One front caster of a self-driving suitcase must swivel all round and rise 14 mm over bumps, in a housing that fills a recess in the case's lower corner and may stand 3 mm proud of it. From the swivel axis the recess in the 1.8 mm ABS shell reaches 33 mm inboard and 34 mm back at its roof, both walls widening by 15 degrees toward the floor, 22 mm outboard and 29 mm forward; the case's lower corner is rounded by 40 mm there, and its front edge by 33 mm; its roof is 80 mm above the floor and may be drilled, with luggage above it. At rest the 46 mm wheel trails by 20 mm, the fork ends in a 40 mm neck 61 mm above the floor, and an 8 mm stem with a screw head on top reaches 145 mm; the stem runs in two flanged bushes, 10 mm outside, 9.5 mm long with 15 mm flanges, that need at least 50 mm from middle to middle. At the end of its rise the caster may carry 70 N; ten are needed a year.

The bushes need more height than the recess has, so a tower 20 mm across passes through the roof into the case. It puts the bushes 56 mm apart, middle to middle. With 70 N on a 20 mm trail, the upper bush takes 1.4 N m / 0.056 m = 25 N, and the tower's root sees about 2 MPa.

Its rim stands 162 mm above the floor, 3 mm over the raised screw head, and keeps luggage off it.

Below, a round well of 44 mm radius and 61 mm height leaves about 1 mm round the raised wheel whichever way it trails. A 41 mm recess above it lets the neck rise. Outboard, a closed ring round this recess would stand 9 mm out of the case's rounded corner, 6 mm more than allowed. So the housing ends 2.2 mm proud of the case there too, and the recess is open outboard, which leaves the neck bare on that side. The recess's rim thins to an edge there, which is filed blunt after printing.

A shape like this, at ten a year, is a PA12 powder print. One 10 mm bore is reamed through for both bushes, so they line up. The body clears the shell by 0.4 mm and bears on 9 mm pads round its three screws.

The part in CadQuery (millimetres):

```python
"""Front right housing, right as seen from ahead.
The origin lies on the floor under the middle of the case's front, y points back and z up; the swivel axis stands at x = 155, y = 29."""

import math
import cadquery as cq


def sin(angle):
    return math.sin(math.radians(angle))


def cos(angle):
    return math.cos(math.radians(angle))


def tan(angle):
    return math.tan(math.radians(angle))


LEAD_IN = 0.5
SHELL_HALF = 181
SHELL_BOTTOM = 46
SHELL_TOP = 552
SHELL_DEPTH = 100
DRAFT = 3
TOP_R, BOTTOM_R, EDGE_R, LIP_R = 72, 44, 33, 3
NOTCH_X, NOTCH_Z, NOTCH_Y, NOTCH_R, NOTCH_LEAN, NOTCH_FROM = 124, 77, 84, 8, 15, 20
SKIN, SEAT_PLAY, SEAT_PAD_D = 2.2, 0.4, 9  # fittings bear on pads round their screws
SCREW_PILOT = 2.7
CASTER_X = 155
CASTER_Y = 29
CASTER_TRAIL = 20
CASTER_FLOAT = 14  # the crest of a 1:12 ramp takes 7.9, a door threshold 12.7
ROLLER_D = 46
HOUSING_X, HOUSING_Y, HOUSING_TOP, HOUSING_FLARE = 112.5, 70, 85, 9
HOUSING_SCREWS = [(134, 13), (134, 46), (165, 52)]
SWIVEL_PLAY = 0.3
BUSH_D = 10
BUSH_T = 1
FRONT_STEM_Z = 49
FRONT_STEM_L = 92
NECK_D, NECK_PLAY, WELL_PLAY, TOWER_D, TOWER_BORE, TOWER_TOP = 40, 0.5, 1, 20, 16, 162
WELL_Z = ROLLER_D + CASTER_FLOAT + WELL_PLAY
GUIDE_FROM, GUIDE_TO = WELL_Z + CASTER_FLOAT + BUSH_T, FRONT_STEM_Z + FRONT_STEM_L - SWIVEL_PLAY - BUSH_T


def shrink_at(y):
    """How far a shell's drafted wall lies inside its rim."""
    return (SHELL_DEPTH - y) * tan(DRAFT)


def on_notch(x, y):
    return cq.Plane(
        origin=(x, y, NOTCH_Z + (NOTCH_Y - y) * tan(DRAFT)),
        xDir=(1, 0, 0),
        normal=(0, -sin(DRAFT), -cos(DRAFT)),
    )


def rim_outline(y=SHELL_DEPTH, grow=0):
    inset = shrink_at(y) - grow
    return (
        cq.Sketch()
        .rect(2 * (SHELL_HALF - inset), SHELL_TOP - SHELL_BOTTOM - 2 * inset)
        .vertices(">Y")
        .fillet(TOP_R - inset)
        .reset()
        .vertices("<Y")
        .fillet(BOTTOM_R - inset)
        .reset()
        .moved(cq.Location(cq.Vector(0, (SHELL_TOP + SHELL_BOTTOM) / 2, -y)))
    )


def tub(grow):
    return (
        cq.Workplane("XZ")
        .placeSketch(rim_outline(SHELL_DEPTH, grow), rim_outline(-grow, grow))
        .loft()
        .faces("<Y")
        .edges()
        .fillet(EDGE_R + grow)
    )


def notch_outline(y, grow):
    """The caster recess in section; its drafted walls widen towards the front."""
    spread = (NOTCH_Y - y) * tan(DRAFT) + grow / cos(DRAFT)
    low, high, right = NOTCH_FROM - spread, NOTCH_Z + spread, 2 * NOTCH_X + spread

    def left(z):
        return NOTCH_X - (NOTCH_Z - z) * tan(NOTCH_LEAN) - spread / cos(NOTCH_LEAN)

    return (
        cq.Sketch()
        .polygon([(left(low), low), (right, low), (right, high), (left(high), high), (left(low), low)])
        .vertices()
        .fillet(NOTCH_R + spread)
        .reset()
        .moved(cq.Location(cq.Vector(0, 0, -y)))
    )


def pocket(grow):
    beyond_floor = (
        cq.Workplane(cq.Plane(origin=(0, NOTCH_Y, 0), xDir=(1, 0, 0), normal=(0, cos(NOTCH_LEAN), sin(NOTCH_LEAN))))
        .workplane(offset=grow)
        .rect(600, 600)
        .extrude(100)
    )
    return (
        cq.Workplane("XZ")
        .placeSketch(notch_outline(NOTCH_Y, grow), notch_outline(-20, grow))
        .loft()
        .cut(beyond_floor)
        .faces(">Y")
        .edges()
        .fillet(LIP_R + grow)
    )


def smooth_body(inset):
    """A shell's body before its ribs, with the recess for the caster at +x."""
    body, notch = tub(-inset), pocket(inset)
    skins = [body.shells().val(), notch.shells().val()]

    def on_lip(edge):
        middle = cq.Vertex.makeVertex(*edge.positionAt(0.5).toTuple())
        return all(skin.distance(middle) < 0.01 for skin in skins)

    return body.cut(notch).edges().filter(on_lip).fillet(LIP_R - inset)


def caster_housing():
    """The one at +x of a shell."""
    flare = 60 * tan(HOUSING_FLARE)
    housing = (
        cq.Workplane("XY", origin=(HOUSING_X + 45, HOUSING_Y - 50, HOUSING_TOP - 60))
        .rect(90 + 2 * flare, 100 + 2 * flare)
        .extrude(60, taper=HOUSING_FLARE)
        .edges()
        .fillet(11)
        .intersect(tub(SKIN))
        .cut(smooth_body(-SEAT_PLAY))
    )

    # room for the wheel to rise, whichever way it trails
    well_r, round_r = CASTER_TRAIL + ROLLER_D / 2 + WELL_PLAY, ROLLER_D / 2 + WELL_PLAY
    well = (
        cq.Workplane("XZ", origin=(CASTER_X, CASTER_Y, 0))
        .moveTo(0, 0)
        .lineTo(well_r, 0)
        .lineTo(well_r, WELL_Z - round_r)
        .tangentArcPoint((well_r - round_r, WELL_Z), relative=False)
        .lineTo(0, WELL_Z)
        .close()
        .revolve(360, (0, 0, 0), (0, 1, 0))
    )

    # the tower stands inside the case, and its rim keeps the luggage off the stem
    tower = (
        cq.Workplane("XY", origin=(CASTER_X, CASTER_Y, GUIDE_FROM))
        .circle(TOWER_D / 2)
        .extrude(TOWER_TOP - GUIDE_FROM)
    )
    stem_way = (
        cq.Workplane("XZ", origin=(CASTER_X, CASTER_Y, 0))
        .polyline([
            (0, 0),
            (NECK_D / 2 + NECK_PLAY, 0),
            (NECK_D / 2 + NECK_PLAY, GUIDE_FROM),
            (BUSH_D / 2 + BUSH_T, GUIDE_FROM),
            (BUSH_D / 2, GUIDE_FROM + BUSH_T),
            (BUSH_D / 2, GUIDE_TO - BUSH_T),
            (BUSH_D / 2 + BUSH_T, GUIDE_TO),
            (TOWER_BORE / 2, GUIDE_TO),
            (TOWER_BORE / 2, TOWER_TOP),
            (0, TOWER_TOP),
        ])
        .close()
        .revolve(360, (0, 0, 0), (0, 1, 0))
    )
    housing = housing.cut(well).union(tower).cut(stem_way)
    housing = housing.faces(">Z").edges().chamfer(LEAD_IN)

    for x, y in HOUSING_SCREWS:
        seat = on_notch(x, y)
        housing = housing.union(cq.Workplane(seat).circle(SEAT_PAD_D / 2).extrude(2 * SEAT_PLAY))
        housing = housing.cut(cq.Workplane(seat).circle(SCREW_PILOT / 2).extrude(12.5))
    return housing


result = caster_housing()
```
